Where the cables enter a robot's hollow lower arm they need a closed elbow over the opening. It turns them from along the arm to through its wall.

Datum: the middle of a flat seat on the arm, v along the arm toward the elbow, u across. The opening is 38 mm wide and runs from v -34 to 46, with round ends. Four M5 threads stand at u ±29 and v -28 and 34. The cables come from the -v side through an M32 x 1.5 gland with an 8 mm thread; its hexagon is 36 mm across flats. A nylon gland must seal on a flat face. A 1 mm nitrile gasket goes under the hood.

The cable loop tugs at the gland with every move of the shoulder. Expect oil mist, coolant and an occasional knock. Quantity: 1,500 a year.

A knock and a tugging gland call for metal, and the volume pays for a permanent mould, so the hood is gravity die-cast in A356. It is a box with 4 mm walls and 3° of draft, faced on its joint.

The gland's axis stands 21.5 mm above the joint. The hexagon measures 41.6 mm over its corners, so it just clears the arm as it turns. The 32 mm thread reaches up to 37.5 mm; with a 4 mm roof and a little room, the hood is 45 mm high.

The end wall is thickened to about 7 mm, so that nearly the whole gland thread engages, and milled flat at v -51 for the gland's O-ring.

The outline is 54 x 108 mm and covers the opening all round. The screws lie just outside it, so they get round lugs, with head seats 6 mm above the joint and scallops that let a key in.

The part in CadQuery (millimetres):

```python
"""Cable hood."""

import math
import cadquery as cq

HOOD = (-27, 27, -54, 54, 8)
HOOD_SCREWS = [(u, v) for u in (-29, 29) for v in (-28, 34)]
HEIGHT, EDGE, DRAFT, WALL = 45, 6, 3, 4
SCREW, SCREW_CLEAR, SEAT, STOCK = 5, 5.5, 6, 1.5
GLAND_THREAD = 32
HOOD_GLAND, HOOD_FACE, HOOD_WALL = (0, 21.5), -51, 7


def outline(corners, inset=0, z=0):
    """A rounded oblong at a height, moved inward by inset."""
    u0, u1, v0, v1, r = corners
    u0, u1, v0, v1, r = u0 + inset, u1 - inset, v0 + inset, v1 - inset, r - inset
    k = r * (1 - math.sqrt(0.5))
    return (
        cq.Workplane("XY", origin=(0, 0, z))
        .moveTo(u0, v0 + r)
        .threePointArc((u0 + k, v0 + k), (u0 + r, v0))
        .lineTo(u1 - r, v0)
        .threePointArc((u1 - k, v0 + k), (u1, v0 + r))
        .lineTo(u1, v1 - r)
        .threePointArc((u1 - k, v1 - k), (u1 - r, v1))
        .lineTo(u0 + r, v1)
        .threePointArc((u0 + k, v1 - k), (u0, v1 - r))
        .close()
        .val()
    )


def pad(corners, start, end, draft=DRAFT, inset=0):
    """An outline raised from start to end with draft."""
    lean = (end - start) * math.tan(math.radians(draft))
    wires = [outline(corners, inset, start), outline(corners, inset + lean, end)]
    return cq.Workplane(obj=cq.Solid.makeLoft(wires, True))


def scallops(grow, start):
    """A slot from each screw out through the cover's rim."""
    r = SCREW + 0.5 + grow
    rim = outline(HOOD).positions([k / 360 for k in range(360)])
    slots = []
    for u, v in HOOD_SCREWS:
        spot = cq.Vector(u, v, 0)
        near = min(rim, key=lambda p: (p - spot).Length)
        way = spot - near
        slots.append(
            pad((-r, 45, -r, r, r - 0.5), start, HEIGHT + 1, draft=-3)
            .rotate((0, 0, 0), (0, 0, 1), math.degrees(math.atan2(way.y, way.x)))
            .translate((u, v, 0))
        )
    return slots


# skin, with a boss at each screw
bosses = (
    cq.Workplane("XY", origin=(0, 0, -STOCK))
    .pushPoints(HOOD_SCREWS)
    .circle(8 + (SEAT + STOCK) * math.tan(math.radians(3)))
    .extrude(SEAT + STOCK, taper=3)
)
skin = pad(HOOD, -STOCK, HEIGHT).edges(">Z").fillet(EDGE).union(bosses)
for slot in scallops(0, SEAT):
    skin = skin.cut(slot)

# room inside, kept clear of the screws and of the gland's wall
room = pad(HOOD, -STOCK, HEIGHT - WALL, inset=WALL).edges(">Z").fillet(EDGE - WALL)
for slot in scallops(WALL - 0.5, -STOCK - 1):
    room = room.cut(slot)
front = HOOD_FACE + HOOD_WALL - 1
room = room.intersect(
    cq.Workplane("XY", origin=(0, (front + 80) / 2, -STOCK - 1))
    .rect(100, 80 - front)
    .extrude(HEIGHT + STOCK + 1, taper=DRAFT)
)

hood = skin.cut(room).intersect(
    cq.Workplane("XY").box(200, 200, 100, centered=(True, True, False))
)

# gland face
hood = hood.cut(
    cq.Workplane("XZ", origin=(0, HOOD_FACE, 0)).center(0, 24).rect(76, 68).extrude(10)
)

# screws
hood = hood.cut(
    cq.Workplane("XY").pushPoints(HOOD_SCREWS).circle(SCREW_CLEAR / 2).extrude(SEAT + 1)
)

# gland
hood = hood.cut(
    cq.Workplane("XZ", origin=(0, HOOD_FACE, 0))
    .center(*HOOD_GLAND)
    .circle(GLAND_THREAD / 2)
    .extrude(-(HOOD_WALL + 5))
)

result = hood
```
